- Stiffens the free rear edge of each side plate on a switchgear truck. The plate is 4 mm steel and runs up past the deck to hold the front shield.
- Datum: y runs rearward from the shield's front face, z up from the floor.
- The edge runs from y 435, z 705 forward to y 152, z 705, then up a slope to y 98, z 835, and straight up to z 926. Both hollow corners have a 4 mm radius.
- Up to z 705 the plate's inner face is taken: a deck 4 mm thick meets it level with the edge, from y 58 to 433. The outer face is free.
- Load: the operator pushes or pulls the shield with up to 250 N at z 1113, shared by two plates. The edge must not flex sideways.
- Dry indoor air. The truck has a left and a right plate.
- 1200 a year.

The edge needs sideways stiffness, and only the plate's outer face has room for it over the whole run. I lay a 4 mm strip of S235 along the edge, 16 mm wide and standing out square from the plate, so that sheet and strip form an angle section. Bent sideways, the strip has 4 × 16³ / 12 = 1365 mm⁴. The same 16 mm left flat in the sheet would have 16 × 4³ / 12 = 85 mm⁴.

It is laser-cut and bent twice, by 67 and 23 degrees, with a 4 mm inside radius at both bends. Its face is then flush with the plate's edge round both corners, and one piece covers the whole run of about 515 mm without a joint.

The strip is the same from either side, so one part serves left and right. It is welded to the plate and powder-coated with the frame.

CAD program (build123d, mm):

```python
"""Edge flange."""

import math
from build123d import *

def polar(centre, radius, degrees):
    return (centre[0] + radius * math.cos(math.radians(degrees)), centre[1] + radius * math.sin(math.radians(degrees)))


def heading(start, end):
    return math.degrees(math.atan2(end[1] - start[1], end[0] - start[0])) % 360


def both(size):
    return (-size, size)


RIGHT = (1, 0, 0)
REAR = (0, 1, 0)
UP = (0, 0, 1)
WALL = 4
CASE_REAR = 435
CASE_TOP = 705
SIDE_EDGE, EDGE_FLANGE_W = [(CASE_REAR, CASE_TOP), (152, CASE_TOP), (98, 835), (98, 926)], 16
PLANES = {"X": Plane.YZ, "Y": Plane.XZ, "Z": Plane.XY}
WAYS = {"X": Vector(RIGHT), "Y": Vector(REAR), "Z": Vector(UP)}


def outline(*corners):
    """A sketch through corners (u, v) or (u, v, radius)."""
    points = [c[:2] for c in corners]
    if sum(a[0] * b[1] - b[0] * a[1] for a, b in zip(points, points[1:] + points[:1])) < 0:
        points.reverse()
    with BuildSketch() as sketch:
        Polygon(*points, align=None)
        for u, v, radius in (c for c in corners if len(c) == 3):
            fillet(sketch.vertices().sort_by_distance((u, v, 0))[0], radius)
    return sketch.sketch


def folded(thickness, *line, radius=None):
    """The section of bent sheet: one face follows the line, the metal lies to its left."""
    inside = radius or thickness
    ways = [heading(a, b) for a, b in zip(line, line[1:])]
    near, far = [line[0]], [polar(line[0], thickness, ways[0] + 90)]
    for point, before, after in zip(line[1:], ways, ways[1:]):
        turn = (after - before + 180) % 360 - 180
        near.append((*point, inside + thickness * (turn > 0)))
        far.append((*polar(point, thickness / math.cos(math.radians(turn / 2)), before + turn / 2 + 90), inside + thickness * (turn < 0)))
    return outline(*near, line[-1], polar(line[-1], thickness, ways[-1] + 90), *far[::-1])


def prism(axis, start, end, sketch, mode=Mode.ADD):
    """Extrudes a sketch along X (drawn in y, z), Y (x, z) or Z (x, y)."""
    extrude(Pos(WAYS[axis] * start) * (PLANES[axis] * sketch), amount=end - start, dir=WAYS[axis], mode=mode)


with BuildPart() as flange:
    prism("X", *both(EDGE_FLANGE_W / 2), folded(WALL, *SIDE_EDGE))

result = flange.part
```
